- Lies under a 400 A breaker in a 600 mm wide switchgear column and lets its load cables down into the compartment below.
- Datum: column's left edge, front frame face, joint between the doors above and below.
- Left wall's inner face at x 1.9, right partition's at x 599.2. The uprights at both sides have 30 mm faces with 15 mm lips.
- Both doors seal on the shelf's front. Hinge feet sit at x 32 to 102; the lower door weighs 7 kg. Its 3 mm restraint rope is anchored at x 165, y 10.
- Three single cores, 25 mm in diameter, pass down at x 363, 410 and 457, y 255. Rubber edging takes 2 mm all round their passage.
- The breaker's underside is at z 42.
- A mounting plate stands behind, its face at y 305, with screws at x 90 and 510, z 14. Equipped, it weighs about 30 kg, shared equally with another shelf.
- Indoors, 35 °C. Quantity: 40 a year.

Three phase cores at 400 A cross this shelf. They share one slot, because a steel ring round a single phase would heat. The slot is 150 × 52 mm with 10 mm corners. It leaves about 16 mm beside the outer cores and 13.5 mm before and behind them, of which the edging takes 2 mm.

The shelf is laser-cut and folded from 1.52 mm DC01, welded to the wall, partition and upright, and powder coated with the carcass.

Its front is a rail 60 mm high, so each door has 30 mm to seal on. The 15 mm lip below stiffens the rail and has a 3.5 mm hole for the rope. The shelf's surface is level with the rail's top at z 30, which leaves 12 mm under the breaker.

The rear edge is folded down 28 mm to take the mounting plate's two screws in 3.8 mm pilot holes. Half the plate's weight, 15 × 9.81 = 147 N, hangs on them.

The model, in CadQuery:

```python
"""Sub-incomer shelf. The breaker's load cores go down through it. y = 0 is the door faces, 25 in front of the frame's face."""

import cadquery as cq

SHEET = 1.9  # carcass, doors, covers, mounting plates, and the partitions that carry terminals
THIN = 1.52  # the other partitions, and shelves
FRONT = 25  # face of the carcass
WIDTH = 600
FACE = 30  # sealing face beside an opening
LIP = 15
CLEAR = 1  # between a sheet's edge and a lip
PLATE_Y = 330
PLATE_SCREW_X = 90
PLATE_SCREW_Z = 14
SHELF_FLANGE = 28
CUT_CORNER = 10
PILOT = 3.8
STAY_HOLE = 3.5
STAY_X = 165  # from the hinge edge to the restraint rope's hole
TUNNEL_HIGH = 50
SUB_SLOT, SUB_STACK = (150, 104), 26  # the shelf's slot is 150 wide and 2 x 26 deep; the 104 is not used here
TIE_HOLE_Y = 10
SUB_INCOMER_X = 410

# Floor of a compartment with the rail between two doors; z = 0 is the middle of the rail
outline = [(PLATE_Y, FACE - SHELF_FLANGE), (PLATE_Y, FACE), (FRONT, FACE), (FRONT, -FACE), (FRONT + LIP, -FACE)]
inside = [
    (PLATE_Y - THIN, FACE - SHELF_FLANGE),
    (PLATE_Y - THIN, FACE - THIN),
    (FRONT + THIN, FACE - THIN),
    (FRONT + THIN, THIN - FACE),
    (FRONT + LIP, THIN - FACE),
]
part = (
    cq.Workplane("YZ", origin=(FACE, 0, 0))
    .polyline(outline + inside[::-1])
    .close()
    .extrude(WIDTH - 2 * FACE)
)
for corners, radius in ((inside[1:-1], THIN), (outline[1:-1], 2 * THIN)):
    for y, z in corners:
        part = part.edges(cq.selectors.NearestToPointSelector((WIDTH / 2, y, z))).fillet(radius)

# The faces of the walls or partitions at a column's two sides.
left, right = SHEET, WIDTH - THIN / 2
floor_front, floor_back = FRONT + LIP + CLEAR, PLATE_Y - 4 * THIN
floor = cq.Workplane("XY", origin=(left, floor_front, FACE - THIN)).box(
    right - left, floor_back - floor_front, THIN, centered=False
)
part = part.union(floor)

plate_screws = (
    cq.Workplane("XZ", origin=(0, PLATE_Y, 0))
    .pushPoints([(PLATE_SCREW_X, PLATE_SCREW_Z), (WIDTH - PLATE_SCREW_X, PLATE_SCREW_Z)])
    .circle(PILOT / 2)
    .extrude(THIN)
)

# In the rail's lip, for the lower door's restraint rope.
stay_hole = (
    cq.Workplane("XY", origin=(STAY_X, FRONT + TIE_HOLE_Y, -FACE))
    .circle(STAY_HOLE / 2)
    .extrude(THIN)
)

shelf_slot = (
    cq.Workplane("XY", origin=(SUB_INCOMER_X, PLATE_Y - TUNNEL_HIGH, FACE - THIN))
    .box(SUB_SLOT[0], 2 * SUB_STACK, THIN, centered=(True, True, False))
    .edges("|Z")
    .fillet(CUT_CORNER)
)

result = part.cut(plate_screws).cut(stay_hole).cut(shelf_slot)
```
